This cover closes the upper opening in a glider's flooded tail and keeps the flow smooth. It bears no depth pressure.

Datum: hull axis, stations aft of the hull's rear joint.

- The skin is half an ellipsoid: 100 mm radius at station 24, tapering to a point at 600.
- The opening runs from 135 to 505, with its rim 45 mm above the axis. Backing pads lie about 3.1 mm under the skin.
- M4 threads square to the skin: station 160 at 54 degrees from the top, 330 at 47 and 450 at 30, on both sides.
- A sensor 24 mm wide stands through the top from 140 to 322.
- A deck plug, 15.5 mm across, stands at 171, 44 mm to port. It must be reached with the cover on.
- Two 3 mm wire legs pass at 182, 12 degrees either side of the top.
- Trapped air must escape at launch.
- 12 a year.

A double-curved shell with no pressure on it suits vacuum forming: at a dozen a year, one simple tool is enough. I use 4 mm PETG sheet: its area grows by about a third over the form, which draws it down to the 3 mm wall. It is trimmed on the router with a gap to the opening of 0.5 mm at the ends and 0.25 mm along the sides. Six countersunk M4 screws sit 0.2 mm under the skin, over the pads.

The sensor's slot is 26 mm wide and runs out through the front edge. Closed, it would leave a strip under 5 mm wide ahead of the sensor, easily broken in handling.

A 62 × 28 mm window leaves at least 19 mm ahead of and behind the deck plug for fingers. The wire legs pass 4 mm holes. Two 6 mm vents near the front let air out of the bay, and there are four 3 mm weep holes further aft.

The part in CadQuery (millimetres):

```python
"""Top hatch. The origin is on the hull's axis at its rear joint; x runs forward, so stations aft are negative, y is to port and z up."""

import math
import cadquery as cq

FORE = (1, 0, 0)
SIDES = (1, -1)
LEAD_IN = 0.5
CLEAR = {3: 3.4, 4: 4.5, 5: 5.5}  # ISO 273 medium holes
SUNK_HEAD, SUNK_BY = 2.24, 0.2  # ISO 10642 head in diameters, and how far it lies under the skin
HULL_R = 100
RIM_L = 24
TAIL_L = 576
HATCH_FORE, HATCH_AFT, HATCH_Z, HATCH_T, HATCH_GAP = -135, -505, 45, 3, 0.5
HATCH_INSIDE = (TAIL_L - 2 * HATCH_T, HULL_R - HATCH_T)
HATCH_SCREWS = ((-160, 54), (-330, 47), (-450, 30))  # station and clock angle
FLOOD_AT = -141
VENT_CLOCK = 45
FLOOD_D = 6
WEEP_AT, WEEP_CLOCK, WEEP_D = (-364, -378), 49, 3  # a pair of small holes over each rim of the top hatch
SENSOR_SLOT_W, SENSOR_SLOT_END, WINDOW_AT, WINDOW = 26, -327, (-175, 41), (62, 28)
GUARD_D = 3
GUARD_CLOCK = 12
GUARD_LEG_AT = -182
GUARD_LEG_R = 68


def clock(r, angle):
    return r * math.sin(math.radians(angle)), r * math.cos(math.radians(angle))


def radial(x, r, angle):
    return cq.Plane((x, *clock(r, angle)), FORE, (0, *clock(1, angle)))


def tail_r(x, skin=(TAIL_L, HULL_R)):
    return skin[1] * math.sqrt(1 - ((x + RIM_L) / skin[0]) ** 2)


def on_tail(x, angle):
    """A place on the tail's skin, square to it."""
    slope = -(x + RIM_L) * HULL_R ** 2 / (TAIL_L ** 2 * tail_r(x))
    return cq.Plane((x, *clock(tail_r(x), angle)), (1, *clock(slope, angle)), (-slope, *clock(1, angle)))


def lower(places, depth):
    return [cq.Plane(place.toWorldCoords((0, 0, -depth)), place.xDir, place.zDir) for place in places]


TOP_HATCH_SCREWS = lower([on_tail(x, s * a) for x, a in HATCH_SCREWS for s in SIDES], SUNK_BY)
VENTS = [on_tail(FLOOD_AT, s * VENT_CLOCK) for s in SIDES]
WEEP_HOLES = [on_tail(x, s * WEEP_CLOCK) for x in WEEP_AT for s in SIDES]
GUARD_LEGS = [radial(GUARD_LEG_AT, HULL_R, s * GUARD_CLOCK) for s in SIDES]


def drill(body, places, d, depth, start=0):
    for place in lower(places, start):
        body = body.cut(cq.Workplane(place).circle(d / 2).extrude(start - depth))
    return body


def sink(body, places, d):
    """A 90 degree countersink of that diameter at the places."""
    for place in lower(places, -1):
        body = body.cut(cq.Workplane(obj=cq.Solid.makeCone(d / 2 + 1, 0, d / 2 + 1, place.origin, place.zDir * -1)))
    return body


def sunk_holes(body, places, d, depth):
    body = drill(body, places, CLEAR[d], depth, -LEAD_IN)
    return sink(body, places, SUNK_HEAD * d)


def tail_body(length, r):
    return (
        cq.Workplane("XY")
        .moveTo(-RIM_L, 0)
        .lineTo(-RIM_L, r)
        .ellipseArc(length, r, 90, 180)
        .close()
        .revolve(360, (0, 0, 0), (1, 0, 0))
    )


def hatch_shell():
    """The formed and trimmed shell, with its screw holes."""
    trim = cq.Workplane(
        "XY", origin=((HATCH_FORE + HATCH_AFT) / 2, 0, HATCH_Z + (HATCH_GAP + HULL_R) / 2)
    ).box(HATCH_FORE - HATCH_AFT - 2 * HATCH_GAP, 2 * HULL_R, HULL_R)
    shell = tail_body(TAIL_L, HULL_R).cut(tail_body(*HATCH_INSIDE)).intersect(trim)
    return sunk_holes(shell, TOP_HATCH_SCREWS, 4, 2 * HATCH_T)


def top_hatch_opening(at, size, r):
    return cq.Workplane("XY").center(*at).rect(*size).extrude(HULL_R).edges("|Z").fillet(r)


hatch = (
    hatch_shell()
    .cut(top_hatch_opening((SENSOR_SLOT_END / 2, 0), (-SENSOR_SLOT_END, SENSOR_SLOT_W), 4))
    .cut(top_hatch_opening(WINDOW_AT, WINDOW, 6))
)
hatch = drill(hatch, GUARD_LEGS, GUARD_D + 1, HULL_R - GUARD_LEG_R)
hatch = drill(hatch, VENTS, FLOOD_D, 2 * HATCH_T, -1)  # they let the air out of the bay
hatch = drill(hatch, WEEP_HOLES, WEEP_D, 2 * HATCH_T, -1)

result = hatch
```
